Under the deck of a lift table hangs a light frame that stops the descent when it touches a foot. Design its long side; 800 a year.

Heights count up from the frame's underside, depths inward from its outer face. The deck's skirt hangs 2 mm outside that face, its lower edge at 58 mm, and the frame can rise 25 mm past it. A switch roller 8 mm wide rides on the bar's top at mid-length, at height 65 mm and depth 6 to 14 mm. The frame is 1288 mm long, and separate corner caps take 17 mm at each end. Bent corner plates, 4 mm thick and 45.5 mm high, join the bars; they stand from height 17 mm, at depth 8.5 to 12.5 mm, and run 76.5 mm into each end.

A foot may push up with 150 N anywhere. The switch opens after 6 mm, so the bar must bend far less. Every gram adds to the push on the foot.

Low weight and a constant section with a slot point to an extrusion. At 800 a year it repays its die. I use 6063-T6 with 2 mm walls, sawn to 1254 mm. One bar weighs 0.9 kg.

At the bottom a hollow bead, 8 x 17 mm, meets the foot. Above it the web steps back 6 mm, so the rising bar passes behind the skirt with 8 mm to spare. The bead itself stays below the skirt through the full 25 mm.

Behind the web, two lips form a slot 4.5 mm wide and 46 mm high for the corner plates. A 16 mm opening between the lips lets clamping screws through anywhere along the bar, so the ends need no drilling. The top flange, 8.5 mm wide, is the switch roller's track.

With 150 N at mid-length and its ends free to turn, the 65 mm deep section bends about 1.0 mm upward. As it is not symmetric, it also bows about 2.4 mm outward. The web then keeps 5.6 mm to the skirt, and the switch roller still has 6 of its 8 mm on the track.

The part in FreeCAD (millimetres):

```python
"""Long trip bar."""

import FreeCAD as App
import Part
from FreeCAD import Vector

TRIP_L = 1288
TRIP_CORNER = 17
BEAD_W = 8
BEAD_H = 17
TRIP_H = 65
SLOT = 12.5
LIP = 14.5
TRIP_SECTION = [(0, 0), (BEAD_W, 0), (BEAD_W, 15), (LIP, 15), (LIP, 32), (SLOT, 32), (SLOT, BEAD_H), (BEAD_W, BEAD_H),
                (BEAD_W, 63), (SLOT, 63), (SLOT, 48), (LIP, 48), (LIP, TRIP_H), (6, TRIP_H), (6, BEAD_H), (0, BEAD_H)]
TRIP_HOLLOW = [(2, 2), (6, 2), (6, 15), (2, 15)]
side = TRIP_L
half = side / 2 - TRIP_CORNER


def bar(section):
    points = [Vector(-half, y, z) for y, z in section]
    face = Part.Face(Part.makePolygon(points + points[:1]))
    return face.extrude(Vector(2 * half, 0, 0))


result = bar(TRIP_SECTION).cut(bar(TRIP_HOLLOW))
Part.show(result)
```
